- First-stage wheel of a robot's forearm roll drive, between the motor's pinion and an intermediate shaft.
- Heights z are from the gear case's joint face. The shaft's seat is 30.05 mm across and ends at a shoulder at z = 25. Its key is 8 × 7 × 14 mm, centred at z = 15.
- Motor pinion: 13 teeth, module 1.5, 25° flanks, shift +0.15, z = 3 to 31, at 101.25 mm centre distance.
- Room: a nut 112 mm across turns on an axis 150 mm away, up to z = 16. A large wheel on that same axis starts at z = 27.
- Torque 150 N m lasting, 290 peak, reversing; 215 rpm; oil bath.
- No gear grinding. The mesh may have 0.16 mm of backlash.
- 600 wheels a year.

The centre distance gives 2 × 101.25 / 1.5 − 13 = 122 teeth. With a shift of −0.15 the wheel is 185.6 mm across. That passes the nut with 150 − 56 − 92.8 = 1.2 mm to spare, so there is little room for a larger wheel here.

It is 20 mm wide, from z = 5 to the shoulder at 25, and stays 2 mm below the large wheel. The peak puts 290 / 0.0915 m = 3.2 kN on the teeth, or 160 N per mm of width.

The bore is 30.00 mm, so the wheel shrinks onto its seat with 0.05 of interference. This should hold about three times the lasting torque by friction, and the broached keyway is a reserve. Small chamfers lead it on.

A plain disc of 16MnCr5 is turned, broached, hobbed and case-hardened, and the bore is ground true to the hardened teeth. Each tooth is 0.08 mm thinner, to leave room for distortion.

The model, in CadQuery:

```python
"""Wheel 4."""

import math
import cadquery as cq


def polar(r, angle):
    return r * math.cos(math.radians(angle)), r * math.sin(math.radians(angle))


class Gear:
    """Spur teeth from z0 to z1, measured from the joint face of their gear case."""

    def __init__(self, module, teeth, shift, z0, z1):
        self.module = module
        self.teeth = teeth
        self.shift = shift
        self.z0 = z0
        self.z1 = z1

    @property
    def tip(self):
        return self.module * (self.teeth / 2 + 1 + self.shift)

    @property
    def thinned(self):
        return BACKLASH[self.module] / 2


BACKLASH = {1.5: 0.16, 2.5: 0.16, 4: 0.18}  # in a mesh of that module; half comes off each gear
PRESSURE_ANGLE, SHIFT = 25, 0.15
WHEEL_4A = Gear(1.5, 122, -SHIFT, 5, 25)
WHEEL_FITS = {"4": (30, 0.05), "5A": (30, 0.05), "5B": (40, 0.07)}  # bore, interference: each shrink fit holds three times its torque without the key


def teeth(gear):
    """Involute teeth; one points along +x."""
    pitch_r, pressure = gear.module * gear.teeth / 2, math.radians(PRESSURE_ANGLE)
    base_r, root = pitch_r * math.cos(pressure), gear.tip - 2.25 * gear.module
    thick = gear.module * (math.pi / 2 + 2 * gear.shift * math.tan(pressure)) - gear.thinned

    def half(r):
        roll = math.acos(base_r / r)
        return math.degrees(thick / 2 / pitch_r + math.tan(pressure) - pressure - math.tan(roll) + roll)

    step, middle = 360 / gear.teeth, 0.6 * root + 0.4 * gear.tip
    outline = cq.Workplane("XY", origin=(0, 0, gear.z0)).moveTo(*polar(root, -half(root)))
    for k in range(gear.teeth):
        angle = k * step
        outline = (
            outline
            .threePointArc(polar(middle, angle - half(middle)), polar(gear.tip, angle - half(gear.tip)))
            .threePointArc(polar(gear.tip, angle), polar(gear.tip, angle + half(gear.tip)))
            .threePointArc(polar(middle, angle + half(middle)), polar(root, angle + half(root)))
            .lineTo(*polar(root, angle + step - half(root)))
        )
    return outline.close().extrude(gear.z1 - gear.z0)


SHAFT_KEY = (8, 7, 14)  # DIN 6885: wide, high, long


def keyway_reach(d, key):
    return d / 2 + 0.4 * key[1] + 0.3


gear = WHEEL_4A
d = WHEEL_FITS["4"][0]
key = SHAFT_KEY

bore = cq.Workplane("XY", origin=(0, 0, gear.z0)).circle(d / 2).extrude(gear.z1 - gear.z0)
keyway = cq.Workplane("XY").box(keyway_reach(d, key), key[0], 200, centered=(False, True, True))

result = (
    teeth(gear)
    .cut(bore)
    .edges("%CIRCLE")
    .edges(cq.selectors.BoxSelector((-d, -d, gear.z0 - 1), (d, d, gear.z1 + 1), boundingbox=True))
    .chamfer(0.5)
    .cut(keyway)
)
```
